The front panel of a UPS cabinet, about 90 N by estimate, stands on two of these hooks and is lifted off by hand for battery and filter changes; 1,600 are needed a year. Measured from the base's front edge and top face, the panel's inner face stands 10.5 mm ahead, and the base, 3 mm thick and rounded to 6 mm at its edge, has for each hook a slot 32 mm wide, from 16 to 22 mm behind the edge. The panel tilts 7° forward over the rounded edge before it is lifted, and while it is being hung the hook must draw it back by at least 3.5 mm, since a foam strip 14 mm deep has to be pressed into the 10.5 mm gap just below the base's top face.

Hanging the panel should also close it, so the hook ends in a tongue that slants 30° backward. It reaches 12.5 mm below the base's top, and 12.5 × tan 30° = 7.2 mm of draw is more than the foam's 3.5 mm. Through the 3 mm base the straight tongue takes up 4.0 mm of the 6 mm slot. The inside of its bend, of 2 mm radius, fills the 1 mm ahead of it at the base's top, so the hook sits against the slot's front edge and has 1 mm free behind.

The hook is 2 mm DC01, 30 mm wide, which leaves 1 mm a side. Its tip narrows to 20 mm over the last 9 mm, so it still finds the slot when the panel is held 6 mm off. The flat part lies on the base and bears the weight. If one hook takes all 90 N for a moment, the lever from its upright leg to the flat of the base is 15.5 mm, and 90 × 15.5 / 20 mm³ = 70 MPa, which this steel stands. The leg rises 30 mm along the panel, for spot welds. Laser-cut, folded and tumbled, the hook is coated with the panel.

The model, in build123d:

```python
"""Panel hook. Its slanting tongue drops into a slot of the base and draws the panel home."""

import math
from build123d import *

SKIN_T, SHEET_T, BASE_T = 1.5, 2, 3  # covers, inner sheet, base
PANEL_Y = -12
HOOK_W = 30
HOOK_Y = 19
HOOK_UP = 30
HOOK_DOWN = 12
HOOK_SLANT = 30
HOOK_TAPER = (5, 9)
LIFT_WAY = (0, -math.sin(math.radians(HOOK_SLANT)), math.cos(math.radians(HOOK_SLANT)))
CUT = Mode.SUBTRACT
RIGHT = (1, 0, 0)


def folded(plane, t, *points, inner=1):
    """The section of a sheet along its middle line; inner: the radius of its bends, in thicknesses."""
    tight, wide = inner * t, (inner + 1) * t
    line = [Vector(*point) for point in points]
    ways = [(b - a).normalized() for a, b in zip(line, line[1:])]
    pairs = list(zip([ways[0], *ways], [*ways, ways[-1]]))
    mitres = [Vector(-(a + b).Y, (a + b).X) * (t / 2 / (1 + a.dot(b))) for a, b in pairs]
    left, right = ([p + m * side for p, m in zip(line, mitres)] for side in (1, -1))
    with BuildSketch(plane) as section:
        Polygon(*right, *left[::-1], align=None)
        for (a, b), one, other in list(zip(pairs, left, right))[1:-1]:
            for corner, radius in zip((one, other), (tight, wide) if a.cross(b).Z > 0 else (wide, tight)):
                fillet(section.vertices().sort_by_distance(corner)[0], radius)
    return section.sketch


back, mid, (aside, along) = PANEL_Y + SKIN_T + SHEET_T / 2, SHEET_T / 2, HOOK_TAPER
tongue = [(HOOK_Y - (z + BASE_T / 2) * math.tan(math.radians(HOOK_SLANT)), z) for z in (mid, -HOOK_DOWN)]
with BuildPart() as hook:
    extrude(folded(Plane.YZ, SHEET_T, (back, HOOK_UP), (back, mid), *tongue), HOOK_W / 2, both=True)
    with BuildSketch(Plane((0, *tongue[1]), RIGHT, Vector(RIGHT).cross(Vector(LIFT_WAY)))):
        Polygon((HOOK_W / 2 - aside, 0), (HOOK_W / 2, 0), (HOOK_W / 2, along), align=None)
        mirror(about=Plane.YZ)
    extrude(amount=SHEET_T, both=True, mode=CUT)

result = hook.part
```
